Three slim posts carry a gripper's palm. This part stands between their lower ends and the flat lid beneath.

- Posts: 3.96 mm across, upright, at 3.4 mm radius and 120° apart. Their ends sit 1.0 mm above the lid and are chamfered 0.3 mm. Each has an M2 thread, and a countersunk screw of class 10.9 comes up through the lid. The lowest 1.2 mm of each post has two key flats.
- Room: turning finger roots come to 16 mm from the centre.
- Load: 150 N down, or a knock in any direction that tips the posts with 5 N m at the lid.
- Clean, dry room. 150 a year.

When the palm is knocked, the posts try to tip and the screws hold them down. The posts tip about the edges of their own ends, 1.68 mm from their axes inside the chamfer. At worst two posts stand 1.68 mm from the tipping edge and the third 6.78 mm, and the third's screw carries 5000 × 6.78 / (6.78² + 2 × 1.68²), about 660 N. The foot does not lower that: a lifting post slides out of its socket and cannot pull the foot up with it, so the lobes give no wider stance. The screws hold without one: 2.07 mm² at 830 N/mm² is a proof load of 1.7 kN, or about 1.4 kN with a countersunk head. Lobes of 3.6 mm radius leave a 1.6 mm wall round each socket. The foot reaches only 7 mm from the centre, well inside the finger roots.

Each post sits in a 4 mm socket 1.5 mm deep, which hides the key flats; the round left between them centres the post. The floor is the required 1.0 mm, with a 2.2 mm hole for the screw, so the foot is 2.5 mm thick. It is milled in 7075 because that thin floor is squeezed between post and lid. The hollows between the lobes have a 2.1 mm radius for the cutter.

CAD program (OpenSCAD, mm):

```openscad
// Post foot.

$fn = 96;

CLEAR_2 = 2.2;  // clearance hole for an M2 screw
LEAD_IN = 0.3;
POST_D = 4;
POST_R = 3.4;
POST_ANGLE = 285;
FOOT_LOBE_R = 3.6;
FOOT_T = 2.5;
FOOT_SOCKET = 1.5;
FOOT_FILLET = 2.1;
POST_ANGLES = [for (k = [0:2]) POST_ANGLE + 120 * k];
POSTS = [for (angle = POST_ANGLES) polar(POST_R, angle)];
eps = 0.01;

function polar(radius, angle) = [radius * cos(angle), radius * sin(angle)];

// Cutter for a round hole that goes down from a mouth at z = 0, with an optional conical lead-in.
module drilled(d, depth, lead = 0) {
    translate([0, 0, -depth])
        cylinder(d = d, h = depth + eps);
    if (lead > 0)
        translate([0, 0, -lead])
            cylinder(d1 = d, d2 = d + 2 * (lead + eps), h = lead + eps);
}

// Three discs, with the corners between them filleted.
module lobes() {
    offset(r = -FOOT_FILLET)
        offset(delta = FOOT_FILLET)
            for (p = POSTS)
                translate(p)
                    circle(FOOT_LOBE_R);
}

module post_foot() {
    difference() {
        linear_extrude(FOOT_T)
            lobes();
        for (p = POSTS)
            translate([p[0], p[1], FOOT_T]) {
                drilled(POST_D, FOOT_SOCKET, LEAD_IN);
                drilled(CLEAR_2, FOOT_T + eps);
            }
    }
}

post_foot();
```
